A mower senses rain when drops bridge two stainless M3 × 20 screws, 11 mm apart, whose 5.6 mm heads serve as electrodes; this part carries the heads in the open and insulates them from each other. It stands on a flat housing 2.4 mm thick, through which both screws pass to a terminal and a nut that need 5 mm below, and it rises through an opening of 26.4 × 16.4 mm in an outer cover whose surface is about 8 mm above the housing. Rain runs through the gap round the cap onto the housing, which holds electronics and must stay dry inside. Each screw has an O-ring under its head. Sun, rain and the nuts' clamping force act on it, and 30,000 a year are needed.

The heads must stand above the cover around them, or they would sit in its puddles. The cap is therefore 11.1 mm high, about 3 mm over the cover. The screw passes 11.1 + 2.4 mm and still has 6.5 mm for terminal and nut.

ASA insulates and stands sunlight. In plan the cap is 25 × 15 mm with round ends, 0.7 mm clear of the opening on all sides. A solid block this thick would sink as it cools, so it is hollow, with a 1.8 mm wall and a 2 mm top. Two pillars of 6.8 mm under the heads carry the clamping force straight down to the housing, so the top does not bend. The pillars stand over the housing's two screw holes but do not seal them, so the cap's rim is glued to the housing all round, without a gap; the O-rings under the heads shut the holes in the top. The top's edge is rounded by 1.5 mm. Everything draws in one direction, and a simple two-plate mould does.

The model, in build123d:

```python
"""Rain cap."""

import math
from build123d import *

DRAFT = 1
SKIN_WALL = 2.6
CLEAR = {2.9: 3.2, 3: 3.4, 3.5: 3.9, 4.2: 4.6}
RECESS_Z = 191.5
HOUSING_TOP = RECESS_Z - SKIN_WALL - 1
RAIN_SIZE = (25, 15)
RAIN_TOP = 199
RAIN_PITCH = 11


def slope(degrees):
    return math.tan(math.radians(degrees))


def oblong(x0, x1, y0, y1, r=0):
    return [(x0, y0, r), (x1, y0, r), (x1, y1, r), (x0, y1, r)]


def outline(corners, z=0, inset=0):
    """The closed wire through corners (x, y, radius), moved inward by inset."""
    points = [Vector(c[0], c[1], z) for c in corners]
    way = math.copysign(1, sum(a.cross(b).Z for a, b in zip(points, points[1:] + points[:1])))
    turns = []
    for k, (p, corner) in enumerate(zip(points, corners)):
        a, b = (p - points[k - 1]).normalized(), (points[(k + 1) % len(points)] - p).normalized()
        p = p + Vector(-a.Y - b.Y, a.X + b.X) * (way * inset / (1 + a.dot(b)))
        r = corner[2] if len(corner) > 2 else 0
        r = r and max(r - inset * math.copysign(1, way * a.cross(b).Z), 0.3)
        half = math.acos(a.dot(b)) / 2
        turns.append((p - a * (r * math.tan(half)), p + (b - a).normalized() * (r / math.cos(half) - r), p + b * (r * math.tan(half)), r))
    edges = []
    for turn, following in zip(turns, turns[1:] + turns[:1]):
        if turn[3]:
            edges.append(Edge.make_three_point_arc(*turn[:3]))
        edges.append(Edge.make_line(turn[2], following[0]))
    return Wire(edges)


def slab(corners, z0, z1, inset=0, draft=DRAFT, on=Plane.XY):
    """A drafted extrusion that narrows from z0 to z1."""
    return Solid.make_loft([on * outline(corners, z0, inset), on * outline(corners, z1, inset + abs(z1 - z0) * slope(draft))], ruled=True)


def post(x, y, z0, z1, d, draft=DRAFT, on=Plane.XY):
    """A round boss or core pin, d across at z0, that narrows toward z1."""
    base = Plane(on.from_local_coords((x, y, z0)), z_dir=on.z_dir * (z1 - z0))
    high = abs(z1 - z0)
    return Solid.make_cone(d / 2, d / 2 - high * slope(draft), high, base) if draft else Solid.make_cylinder(d / 2, high, base)


def centred(x, y, size, r):
    return oblong(x - size[0] / 2, x + size[0] / 2, y - size[1] / 2, y + size[1] / 2, r)


high = RAIN_TOP - HOUSING_TOP
plan = centred(0, 0, RAIN_SIZE, 7)
with BuildPart() as cap:
    add(slab(plan, 0, high, 0, 2))
    fillet(cap.edges().group_by(Axis.Z)[-1], 1.5)
    add(slab(plan, -1, high - 2, 1.8, 2).cut(*(post(s * RAIN_PITCH / 2, 0, high, 0, 6.8) for s in (-1, 1))), mode=Mode.SUBTRACT)
    add([post(s * RAIN_PITCH / 2, 0, 0, high + 1, CLEAR[3] + 0.1) for s in (-1, 1)], mode=Mode.SUBTRACT)

result = cap.part
```
